- A powered leg brace has two hinges, at hip and knee, and each needs one of these axles: two a year.
- It stands on a plastic link and carries the bearings on which the neighbouring link turns.
- Datum: the axle's seat, z = 0, with z toward the bearings.
- Below the seat: a 1 mm code disc with a 16.1 mm hole, then an 8 mm ABS link with a 16 mm bore. M4 screws come up through both on 16 mm radius, four equally spaced.
- Bearings: two 6001 (12 mm bore, 8 mm wide) at z = 5 to 13 and 17 to 25, with a 4 mm spacer between their inner rings.
- End cap: clamps the outer inner ring by an M5 screw; its 11.9 mm pilot reaches down to z = 23.5.
- Bearing hub: its back stands at z = 5.
- Optical track on the disc from 24.5 mm radius; keep it in view.
- Loads: 720 N sideways at z = 6, and about 26 N·m of tipping with both drives at peak. Indoors.

The bearings need a true 12 mm journal, square to the seat. Journal, shoulder, flange and spigot are therefore turned in one chucking; a grooving tool cuts the seat and the spigot from behind the flange, before the axle is parted off.

The soft link asks for a wide base: the flange is 42 mm across, which spreads the tipping and still leaves the optical track in view. It is 4.5 mm thick, enough for the four M4 threads, and clears the hub by 0.5 mm. Above it a 16 mm shoulder meets the first inner ring at z = 5 without touching the outer one.

The journal ends at z = 23, so the cap's pilot enters the last bearing and clamps the rings, not the axle's end. An M5 thread 12 mm deep takes its screw.

At the journal's root the moment is 26 + 720 × 0.001 = 26.7 N·m, or 157 MPa in 12 mm. 7075 yields at about 500 and is light. A 15.9 mm spigot, 6 mm long, centres disc and link together.

CAD program (build123d, mm):

```python
"""Joint axle. z = 0 on the flange's seat; the journal takes two 6001 bearings."""

import math
from build123d import *

GAP = 14  # between the plastic link and the neighbouring link, which turns on the bearings
PITCH = {3: 0.5, 4: 0.7, 5: 0.8, 6: 1}


def polar(radius, angle, centre=(0, 0)):
    return (centre[0] + radius * math.cos(math.radians(angle)), centre[1] + radius * math.sin(math.radians(angle)))


def circle_of(radius, first, count=4, centre=(0, 0)):
    return [polar(radius, first + k * 360 / count, centre) for k in range(count)]


JOINT_BEARING = (12, 28, 8)  # 6001-2RS
HUB_NOSE = 12
HUB_BACK = 8
BEARING_Z = (-HUB_BACK, HUB_NOSE - JOINT_BEARING[2])  # where the two bearings begin, from the neighbouring link's inner face; they stand apart against the tipping
DISC_T = 1
AXLE_FLANGE_D, AXLE_FLANGE, AXLE_SPIGOT_D, AXLE_SPIGOT, AXLE_SHOULDER_D = 42, 4.5, 16, 6, 16
AXLE_SCREW_R = 16
AXLE_SCREWS = circle_of(AXLE_SCREW_R, 45)
AXLE_Z = DISC_T - GAP  # the flange's seat, from the neighbouring link's inner face
AXLE_SHOULDER = BEARING_Z[0] - AXLE_Z
AXLE_END = HUB_NOSE - AXLE_Z - 2
AXLE_THREAD, AXLE_DRILL = 12, 15  # M5 for the cap
FIT = 0.1  # off a spigot's diameter
EDGE = 0.5  # lead-in chamfers


def turned(points):
    """A solid of revolution about z from (diameter, z) corners."""
    with BuildPart(mode=Mode.PRIVATE) as part:
        with BuildSketch(Plane.XZ):
            with BuildLine():
                Polyline(*[(d / 2, z) for d, z in points], close=True)
            make_face()
        revolve(axis=Axis.Z)
    return part.part


def on(points, z=0):
    return Locations(*[(x, y, z) for x, y in points])


journal, spigot = JOINT_BEARING[0], AXLE_SPIGOT_D - FIT
body = turned([(0, -AXLE_SPIGOT), (spigot - 2 * EDGE, -AXLE_SPIGOT), (spigot, EDGE - AXLE_SPIGOT), (spigot, 0), (AXLE_FLANGE_D, 0), (AXLE_FLANGE_D, AXLE_FLANGE), (AXLE_SHOULDER_D, AXLE_FLANGE),
               (AXLE_SHOULDER_D, AXLE_SHOULDER), (journal, AXLE_SHOULDER), (journal, AXLE_END - EDGE), (journal - 2 * EDGE, AXLE_END), (0, AXLE_END)])
with BuildPart() as axle:
    add(body)
    with on(AXLE_SCREWS, AXLE_FLANGE):
        Hole(4 / 2, AXLE_FLANGE)  # M4
    with on([(0, 0)], AXLE_END):
        Hole(5 / 2, AXLE_THREAD)  # M5
        Hole((5 - PITCH[5]) / 2, AXLE_DRILL)

result = axle.part
```
